Each leg of a small walking robot is raised by a 37-filament strand, 0.35 mm thick, that makes a level half turn round this wheel on top of the hip. The wheel runs on a plastic journal 3.56 mm across and 1.7 mm high; its seat is the journal's shoulder, a washer closes it in 2.15 mm above that, and a fixed guard stands 3.05 mm from the axis, while the strand runs 1 mm above the shoulder. The strand pulls 10 N in work and 13 N at most, so the journal takes up to 26 N, and it heats to about 110 °C. Its filaments of 0.05 mm should not be bent by much more than 1%. Twelve wheels a year will do.

Bending sets the size. The wheel is 5.7 mm across with a groove 0.45 mm deep, so the strand runs at a radius of 2.575 mm and a filament is strained 0.05 / (2 × 2.575) = 1%. The rim then passes the guard with 0.2 mm to spare, less than the strand's thickness, so the strand can't slip out there.

The material is PPSU, turned from bar, because it bears the heat under load. In work the strand presses on it with 10 / (2.575 × 0.35) = 11 MPa. Between the groove's floor and the 3.6 mm bore 0.6 mm of wall remains.

The wheel is 2 mm high with the groove in the middle, which puts the strand at its level and leaves 0.15 mm of end float. On the journal the pressure is at most 26 / (3.56 × 1.7) = 4.3 MPa, and PTFE paste lubricates it.

CAD program (FreeCAD, mm):

```python
"""Sheave."""

import FreeCAD as App
import Part
from FreeCAD import Vector

LEAD_IN = 0.15
JOURNAL_D = 3.6  # the wheel's bore; the journal itself is 0.04 smaller, so that the wheel runs free
GROOVE_W, GROOVE_FLARE = 0.5, 0.1
SHEAVE_D, SHEAVE_H, SHEAVE_DEPTH = 5.7, 2, 0.45


def groove_section(d, depth):
    """A wire groove with flared sides, about its middle."""
    points = [
        Vector(d / 2 - depth, 0, -GROOVE_W / 2),
        Vector(d / 2, 0, -GROOVE_W / 2 - GROOVE_FLARE),
        Vector(d / 2, 0, GROOVE_W / 2 + GROOVE_FLARE),
        Vector(d / 2 - depth, 0, GROOVE_W / 2),
    ]
    return Part.Face(Part.makePolygon(points + points[:1]))


d = SHEAVE_D
height = SHEAVE_H
bore = JOURNAL_D
depth = SHEAVE_DEPTH

groove = groove_section(d, depth).translated(Vector(0, 0, height / 2))
wheel = Part.makeCylinder(d / 2, height)
wheel = wheel.cut(groove.revolve(Vector(0, 0, 0), Vector(0, 0, 1), 360))
wheel = wheel.cut(Part.makeCylinder(bore / 2, height))
wheel = wheel.cut(Part.makeCone(bore / 2, bore / 2 + LEAD_IN, LEAD_IN, Vector(0, 0, height - LEAD_IN)))

result = wheel.removeSplitter()
Part.show(result)
```
